A coin cell press normally stops when it reaches a set force. Some users want to stop it at a set height instead, and this adjustable stop round the lower die does that. Heights are from the die block's top.
- Die core: a foot with an M32x0.75 external thread, from 0 to 12.
- Upper die: its flat face, 33 mm across, lands on the stop's top.
- Stop heights: 41.0, 41.9 and 42.6 for the three cell sizes, set by hand without steps and locked. At 40 the stop must only catch an empty stroke.
- Die ring: a 29 mm body on a 31 mm flange, pushed up by a 29 mm spring. The stop holds it in, with the flange's upper face 4 mm below the stop's top, and lets it move 5 mm down.
- Load: 13.2 kN, or 15.8 kN in a fault.
- Exposed to electrolyte and alcohol.
- 300 are needed yearly.

Screwing the stop onto the core's own thread gives height setting without steps: 0.75 mm a turn, so the whole 2.6 mm range takes three and a half turns. An M3 screw with a brass tip locks it without bruising the thread. It sits 5 mm above the sleeve's lower end, so with the sleeve fully raised it still meets the core's thread, at 7.6 of 12.

The thread runs 14 mm up, 2 more than the core's foot, so the sleeve can reach the block. Above it the bore is 31.25, which clears the ring's flange. A 4 mm lip with a 29.2 opening lets the ring's body through and stops its flange.

The upper die lands on a band from 29.8 to 33 across, 158 mm². At 15.8 kN that is 100 MPa, easy for 42CrMo4 tempered to 34 HRC. The sleeve is 40 high, turned, and ground parallel on both ends because they set the crimp's height. Nickel keeps electrolyte off.

The part in build123d (millimetres):

```python
"""Height sleeve."""

from build123d import *

EDGE, FINE_EDGE = 0.5, 0.3  # broken edges of machined pieces
ROOT_R = 0.5  # inside corners of hardened pieces
SLEEVE_D = 38
SLEEVE_H = 40
RING_D = 29
SLEEVE_THREAD, SLEEVE_PITCH, SLEEVE_THREAD_L = 32, 0.75, 14
SLEEVE_LIP, SLEEVE_LOCK_H = 4, 5
SLEEVE_BORE, SLEEVE_MOUTH = SLEEVE_THREAD - SLEEVE_PITCH, RING_D + 0.2
UP = (Align.CENTER, Align.CENTER, Align.MIN)


def rims(part, *places):
    """The round edges about the z axis at each (diameter, z)."""
    return [e for e in part.edges().filter_by(GeomType.CIRCLE) if any(abs(2 * e.radius - d) < 0.2 and (e.arc_center - Vector(0, 0, z)).length < 0.01 for d, z in places)]


with BuildPart() as sleeve:
    Cylinder(SLEEVE_D / 2, SLEEVE_H, align=UP)
    chamfer(sleeve.edges().filter_by(GeomType.CIRCLE), EDGE)
    Hole(SLEEVE_MOUTH / 2)
    Hole(SLEEVE_BORE / 2, SLEEVE_H - SLEEVE_LIP)
    Hole(SLEEVE_THREAD / 2, SLEEVE_THREAD_L)
    chamfer(rims(sleeve, (SLEEVE_MOUTH, SLEEVE_H), (SLEEVE_MOUTH, SLEEVE_H - SLEEVE_LIP)), FINE_EDGE)
    fillet(rims(sleeve, (SLEEVE_BORE, SLEEVE_H - SLEEVE_LIP)), ROOT_R)
    with BuildSketch(Plane.XZ):
        with Locations((0, SLEEVE_LOCK_H)):
            Circle(3 / 2)
    extrude(amount=-SLEEVE_D / 2, mode=Mode.SUBTRACT)

result = sleeve.part
```
